Design the lower half of a survey drone's fuselage; 60 a year. Datum: x aft from the nose, z up from the wing's chord plane.

It closes against the upper half at z = 0 from x 624 to 1470. Ahead of that the seam drops at 10° to the nose. Frames fix the lines, half width / bottom: 136 / -200 at x 260, 180 / -187 at 620, 180 / -168 at 1000, 136 / -128 at 1380. Wing roots (nose x 810, chord 390) meet it at y ±220.

Hatches: x 438-584, ±62 wide; 668-774, ±114; 799-1115, ±124. Leg bearers, 38 x 10, pass through at x 643 and 1282, y ±60. A rangefinder with a 20 mm lens looks down at x 607. A 6 mm pitot tube enters at z -121. On the right flank: a 22 mm switch neck at x 704, z -43, and cooling air near x 1200, z -38.

Air load is 750 Pa; frames take the landing. Expect sun and petrol splashes.

The shell carries the air load and helps the decks to hold nose and firewall. A thin wall can do that, but it is 1.5 m long and curved both ways. At 60 a year that suits thermoformed polycarbonate, 1.5 mm thick, on a one-sided tool. The seam follows the widest line and the sides lean in by 2°, so the part lifts straight off.

The lower halves of both wing root fairings are formed in one piece with the belly. That saves two joints in the airflow. Their corners are rounded to 3 mm where they leave the body.

Every opening is routed or drilled after forming. The hatch openings are 0.5 mm larger all round than their hatches, with corners of 20.5 mm radius. The leg slots are 41 x 13 mm, which leaves 1.5 mm round each bearer, so the landing load stays in the frames. The rangefinder gets a 24 mm port and the switch a 22.5 mm hole. Three 20 mm holes let the cooling air in. Paint keeps sunlight and fuel off the polycarbonate.

CAD program (build123d, mm):

```python
"""Belly shell."""

import math
from bisect import bisect
from functools import cache
from itertools import accumulate
from build123d import *

SIDES = (-1, 1)  # left, right
SEAM = 0.09  # each skin stops this far from its parting plane
SLIP = 0.2
DRAFT, OVERRUN = 2, 3  # a half body leans in by DRAFT, and starts OVERRUN beyond its parting plane
PLY = 6
ROOT_Y = 220
ROOT_NOSE = 810
ROOT_CHORD = 390
WING_FOIL = (0.14, 0.02)
SKIN, EDGE = 1.0, 0.3  # a trailing edge is 2 x (skin + EDGE) thick
FAIRING = [(110, 40, 190), (140, 24, 112), (170, 11, 46), (195, 4, 13), (ROOT_Y, 2, 2), (ROOT_Y + 25, 2, 2)]
SPAR_X = 950
REAR_SPAR_X = 1095
HULL = [(0, 2, -113, -107, 2), (4, 12, -129, -99, 2), (12, 22, -144, -88, 2.1), (30, 38, -162, -65, 2.3), (80, 68, -180, -22, 2.5), (160, 104, -194, 28, 2.6),
        (260, 136, -200, 66, 2.6), (380, 160, -200, 86, 2.6), (500, 174, -195, 82, 2.6), (620, 180, -187, 70, 2.6), (800, 182, -176, 54, 2.6),
        (1000, 180, -168, 57, 2.6), (1200, 164, -155, 69, 2.6), (1380, 136, -128, 78, 2.6), (1500, 112, -104, 79, 2.6), (1580, 95, -87, 79, 2.6)]
HULL_WALL, HULL_END, BLEND_R, BLEND_X = 1.5, 1470, 3, (806, 1262)
COVER_END = 624
COVER_SLOPE = 10
HATCHES = {"rear": (1, (1221, 1420), (115, 103)), "camera": (-1, (438, 584), (62, 62)), "power": (-1, (668, 774), (114, 114)), "tank": (-1, (799, 1115), (124, 124))}
HATCH_R = 20
HATCH_GAP = 0.5
BELLY_SCREWS = {name: [(x, s * y) for x in xs for s in SIDES] for name, xs, y in (("camera", (456, 566), 56), ("power", (678, 764), 102), ("tank", (806, 1108), 80))}
AIR_INLETS, AIR_INLET_D = [(x, -38) for x in (1172, 1198, 1224)], 20  # of the rear bay: x and z on the right flank, away from the fuel's drain and vent
MASTER_AT = (704, -43)
MASTER_NECK = 22
PITOT_Z = -121
PITOT_D = 6
KEEL_Z, REAR_DECK_Z = -146, -84
FRAMES = {196: (KEEL_Z, 94, KEEL_Z), 420: (KEEL_Z, 94, -42), 627: (-118, 104, None), 784: None, 1124: None, 1266: (REAR_DECK_Z, 100, 20)}
NOSE_FRAME, BATTERY_FRAME, LEG_FRAME, TANK_FRAME, WING_FRAME, REAR_FRAME = FRAMES
POWER_X = 721
UNITS = {"Autopilot": (84, 44, 28, "tray", 479, 58, 0, 0, 0), "Radio": (64, 44, 18, "tray", 558, 58, 0, 5, 0), "Rangefinder": (52, 30, 26, "keel", 607, 0, 90, 0, 0),
         "Shunt": (84, 32, 30, "power", POWER_X, -74, 0, 0, 60), "Fuse": (84, 40, 56, "power", POWER_X, -12, 0, 0, 60), "Contactor": (66, 56, 56, "power", POWER_X, 62, 0, 0, 28),
         "Power unit": (100, 76, 36, "rear", 1196, -58, 0, 8, 0), "Charger": (100, 60, 30, "rear", 1196, 66, 0, 6, 0), "Ignition": (70, 50, 26, "rear", 1356, -40, 0, 0, 0),
         "Backup regulator": (66, 44, 24, "rear", 1340, 44, 0, 5, 0), "Starter relay": (44, 30, 30, "rear", 1404, 20, 90, 0, 0), "CAN isolator": (22, 40, 12, "tray", 434, -20, 0, 0, 0)}
FINDER_PORT = 24
BEARER_Y = 60
BEARER_RISER = (10, 25)
LEG_SLOT = (41, 13, 3.2)
LEGS = {LEG_FRAME: (-188, 52), REAR_FRAME: (-149, 64)}  # frame: top of the bow, upright length of its foot


def sin(degrees):
    return math.sin(math.radians(degrees))


def cos(degrees):
    return math.cos(math.radians(degrees))


def tan(degrees):
    return math.tan(math.radians(degrees))


def block(x0, x1, y0, y1, z0, z1):
    return Solid.make_box(abs(x1 - x0), abs(y1 - y0), abs(z1 - z0), Plane((min(x0, x1), min(y0, y1), min(z0, z1))))


def rod(d, a, b):
    a, b = Vector(a), Vector(b)
    return Solid.make_cylinder(d / 2, (b - a).length, Plane(a, z_dir=b - a))


def bore(place, d, depth=6):
    """A hole along a place's z, so far to each side."""
    return place * Rot(0, 0, 90) * rod(d, (0, 0, -depth), (0, 0, depth))


def spline(points, **more):
    return Edge.make_spline([Vector(p) for p in points], parameters=list(range(len(points) + bool(more.get("periodic")))), **more)


def closed(curve):
    return Wire([curve, Edge.make_line(curve @ 1, curve @ 0)])


def blend(rows, count, grade=1.0):
    """Rows at gentle steps, on curves that pass through the given ones and never overshoot them."""
    steps = [math.hypot(b[0] - a[0], max(abs(v - u) for u, v in zip(a[1:4], b[1:4]))) for a, b in zip(rows, rows[1:])]
    rates = [[(v - u) / h for u, v in zip(a, b)] for a, b, h in zip(rows, rows[1:], steps)]
    slopes = [rates[0], *([2 * p * q / (p + q) if p * q > 0 else 0 for p, q in zip(a, b)] for a, b in zip(rates, rates[1:])), rates[-1]]
    run, out = [0, *accumulate(steps)], []
    for i in range(count):
        s = run[-1] * (i / (count - 1)) ** grade
        k = min(bisect(run, s) - 1, len(steps) - 1)
        t, h = (s - run[k]) / steps[k], steps[k]
        out.append([(1 + 2 * t) * (1 - t) ** 2 * a + t * (1 - t) ** 2 * h * p + t * t * (3 - 2 * t) * b + t * t * (t - 1) * h * q
                    for a, b, p, q in zip(rows[k], rows[k + 1], slopes[k], slopes[k + 1])])
    return out


def inset_rows(rows, inset):
    """The rows of the surface that lies so far inside."""
    out = []
    for k, (x, half, low, high, n) in enumerate(rows):
        a, b = rows[max(k - 1, 0)], rows[min(k + 1, len(rows) - 1)]
        slopes = [way * (b[i] - a[i]) / (b[0] - a[0]) for i, way in ((1, 1), (2, -1), (3, 1))]
        shift = inset * math.sin(sum(map(math.atan, slopes)) / 3)
        less = [inset * math.hypot(1, m) - m * shift for m in slopes]
        out.append((x + shift, half - less[0], low + less[1], high - less[2], n))
    return out


def seam_z(x):
    """Height of the fuselage's parting line, which is also its widest line."""
    return min(x - COVER_END, 0) * tan(COVER_SLOPE)


@cache
def hull_rows(inset=0.0, count=46):
    return [(*row, seam_z(row[0])) for row in inset_rows(blend(HULL, count, 1.5), inset)]


def row_at(rows, x):
    k = bisect([row[0] for row in rows], x)
    share = (x - rows[k - 1][0]) / (rows[k][0] - rows[k - 1][0])
    return [u + (v - u) * share for u, v in zip(rows[k - 1], rows[k])]


def arch(row, side, count=14):
    """Half a section, from beyond the parting line over the top (side 1) or the bottom (side -1)."""
    x, half, low, high, n, mid = row
    foot = mid - side * OVERRUN
    rise = (high if side > 0 else low) - foot
    lean = min(tan(DRAFT) * abs(rise), half / 2)
    ups = [(cos(k * 0.9), sin(k * 0.9) ** (2 / n) if 0 < k < 200 else 0) for k in range(201)]
    fine = [((half - lean * up) * math.copysign(abs(out) ** (2 / n), out), foot + rise * up) for out, up in ups]
    run = [0, *accumulate(map(math.dist, fine, fine[1:]))]
    rows = [(s, *p) for s, p in zip(run, fine)]
    points = [fine[0], *(row_at(rows, run[-1] * k / count)[1:] for k in range(1, count)), fine[-1]]
    return spline([(x, y, z) for y, z in points], tangents=[Vector(0, -lean, way * rise).normalized() * run[-1] / count for way in (1, -1)], scale=False)


def half_body(rows, side):
    return Solid.make_loft([closed(arch(row, side)) for row in rows])


@cache
def hull(side, inset=0.0):
    return half_body(hull_rows(inset), side)


def hull_side(side, gap=SEAM, end=HULL_END, half=ROOT_Y):
    """All that lies above or below the fuselage's parting line."""
    line = [(-20, seam_z(-20) + side * gap), (COVER_END, side * gap), (end, side * gap), (end, side * 300), (-20, side * 300)]
    return Solid.extrude(Face(Wire.make_polygon([(x, -half, z) for x, z in line])), (0, 2 * half, 0))


@cache
def on_hull(side, start, way):
    """The place where a line from outside meets the fuselage, with z along its normal."""
    hits = hull(side).find_intersection_points(Axis(start, way))
    point, normal = min(hits, key=lambda hit: (hit[0] - Vector(start)).length)
    return Plane(point, z_dir=normal, x_dir=normal.cross(Vector(1, 0, 0)).cross(normal)).location


def under_flank(x, z):
    """On the right, below the parting line."""
    return on_hull(-1, (x, 300, z), (0, -1, 0))


def foil_point(u, chord, foil, skin=SKIN, inset=0.0):
    """(x, z) on an aerofoil: u is -1 under the trailing edge, 0 at the nose and 1 over the trailing edge."""
    def on(u):
        s = u * u
        half = 5 * foil[0] * chord * (0.2969 * abs(u) - 0.126 * s - 0.3516 * s ** 2 + 0.2843 * s ** 3 - 0.1036 * s ** 4) + (skin + EDGE) * s
        return s * (chord - skin), math.copysign(half, u) + 4 * foil[1] * chord * s * (1 - s) * (1.2 - 0.45 * s)
    (x, z), (x0, z0), (x1, z1) = on(u), on(u - 1e-4), on(u + 1e-4)
    step = math.hypot(x1 - x0, z1 - z0)
    return x + inset * (z1 - z0) / step, z - inset * (x1 - x0) / step


def shares(stop):
    return [math.sqrt(stop) * k / 14 for k in range(-14, 15)]


def foil_wire(nose, chord, foil, skin=SKIN, inset=0.0, stop=1.0):
    """An aerofoil in the XZ plane with its nose at x = nose; a hollow one ends at the share stop of the chord."""
    points = [(nose + x, 0, z) for x, z in (foil_point(u, chord, foil, skin, inset) for u in shares(stop))]
    if inset:
        return closed(spline(points))
    return Wire([spline(points), spline([points[-1], (nose + chord, 0, 0), points[0]])])


def fairing_section(before, behind):
    """Leading edge, chord and aerofoil of the root fairing, which swells a little toward the fuselage."""
    chord = ROOT_CHORD + before + behind
    return ROOT_NOSE - before, chord, [v * (ROOT_CHORD + 3 * before) / chord for v in WING_FOIL]


@cache
def fairing(side, inset=0.0):
    return Solid.make_loft([Pos(0, side * y, 0) * foil_wire(*fairing_section(*more), HULL_WALL, inset) for y, *more in FAIRING])


def leg_x(frame):
    return frame + PLY + BEARER_RISER[0]


def blend_roots(body, inset=0.0):
    """Rounds the corners where the root fairings leave the fuselage."""
    room = block(*BLEND_X, -300, 300, -300, 300)
    middle = body & room
    roots = [edge for edge in middle.edges() for at in [edge @ 0.5] if FAIRING[0][0] < abs(at.Y) < ROOT_Y - 1 and SPAR_X < at.X < REAR_SPAR_X and abs(at.Z) > 5]
    return middle.fillet(BLEND_R + inset, roots) + list((body - room).solids())


def shell_half(side):
    """The fuselage with both root fairings, on one side of the parting line."""
    outer, inner = (blend_roots((hull(side, inset) & room) + [fairing(s, inset) & room for s in SIDES], inset)
                    for inset, room in ((0.0, hull_side(side)), (HULL_WALL, hull_side(side, 0, HULL_END + 5, ROOT_Y + 5))))
    return outer - inner


def hatch_outline(name, grow=0.0):
    face, (x0, x1), (front, rear) = HATCHES[name]
    outline = Wire.make_polygon([(x0 - grow, -front - grow), (x1 + grow, -rear - grow), (x1 + grow, rear + grow), (x0 - grow, front + grow)])
    return Face(outline).fillet_2d(HATCH_R + grow, outline.vertices())


def hatch_prism(name, grow=0.0):
    return Solid.extrude(Pos(0, 0, 25 if HATCHES[name][0] > 0 else -200) * hatch_outline(name, grow), (0, 0, 90))


def flank_holes():
    """Place and diameter of the holes for the cooling air and the master switch"""
    return [*((under_flank(*at), AIR_INLET_D) for at in AIR_INLETS), (under_flank(*MASTER_AT), MASTER_NECK + 0.5)]


def upright(faces):
    """Openings through the belly, from their outlines."""
    return [Solid.extrude(Pos(0, 0, -220) * face.face(), (0, 0, 120)) for face in faces]


LEG_SLOTS = [Pos(leg_x(frame), s * BEARER_Y) for frame in LEGS for s in SIDES]
LEG_WAYS = upright(place * RectangleRounded(*LEG_SLOT) for place in LEG_SLOTS)


@cache
def make_belly_shell():
    with BuildPart() as shell:
        add(shell_half(-1))
        add([*LEG_WAYS, bore(Pos(*UNITS["Rangefinder"][4:6], KEEL_Z), FINDER_PORT, 60)], mode=Mode.SUBTRACT)
        add(rod(PITOT_D + SLIP, (-10, 0, PITOT_Z), (20, 0, PITOT_Z)), mode=Mode.SUBTRACT)
        add([hatch_prism(name, HATCH_GAP) for name in BELLY_SCREWS], mode=Mode.SUBTRACT)
        add([bore(place, d) for place, d in flank_holes()], mode=Mode.SUBTRACT)
    return shell.part


result = make_belly_shell()
```
